- The soft face of a breathing valve: it shuts on a brass orifice and opens with every breath.
- Orifice: 5.0 mm bore with a sharp rim, 5.2 mm outside. Take the rim as datum.
- Carrier: a plastic poppet whose flat 7 mm end stands 1.6 mm from the rim when shut. A hole runs on through it from the middle of that end, 3.0 mm wide for the first 3 mm and narrower beyond.
- Supply gas at 9.5 bar must reach the hole through this part, to balance the poppet. Only pressure is passed on, hardly any flow.
- Closing force on the rim: 2.5 to 5.4 N. Lift: 1.0 mm.
- Must seal at 4 °C, in gas with up to 40% oxygen.
- Replaced at service, without glue.
- 5,000 a year.

With only 2.5 N to close on, the face must be soft. The rim has 1.6 mm², so it presses with 1.6 to 3.4 MPa, and moulded silicone seals at that and stays supple in the cold.

- **Face:** 6.8 mm across, which covers the 5.2 mm rim with 0.8 mm to spare all round and stays inside the poppet's end. It is 1.8 mm thick in a 1.6 mm gap, so the rim sinks in 0.2 mm.
- **Stem:** 3.3 mm across and 3 mm long, pressed into the 3.0 mm hole. The squeeze holds it without glue, and it pulls out at service.
- **Bore:** a 1.3 mm hole runs right through for the balancing pressure. Pressing the stem in narrows it to roughly 1 mm if the stem can lengthen freely, but friction in the hole could close it. That it stays open has to be checked on first parts.

CAD program (OpenSCAD, mm):

```openscad
// Poppet seat. The orifice's rim lies at z = -27, and z points from it into the poppet.

$fn = 96;

ORIFICE_EDGE = -27;
SEAT_BITE = 0.2;
POPPET_NOSE = -25.4;
POPPET_BORES = [3, 1.4];

eps = 0.01;

module seat() {
    flange = POPPET_NOSE - (ORIFICE_EDGE - SEAT_BITE);
    height = flange + 3;

    translate([0, 0, ORIFICE_EDGE - SEAT_BITE])
        difference() {
            union() {
                cylinder(d = 6.8, h = flange);
                cylinder(d = POPPET_BORES[0] + 0.3, h = height);
            }
            translate([0, 0, -eps])
                cylinder(d = 1.3, h = height + 2 * eps);
        }
}

seat();
```
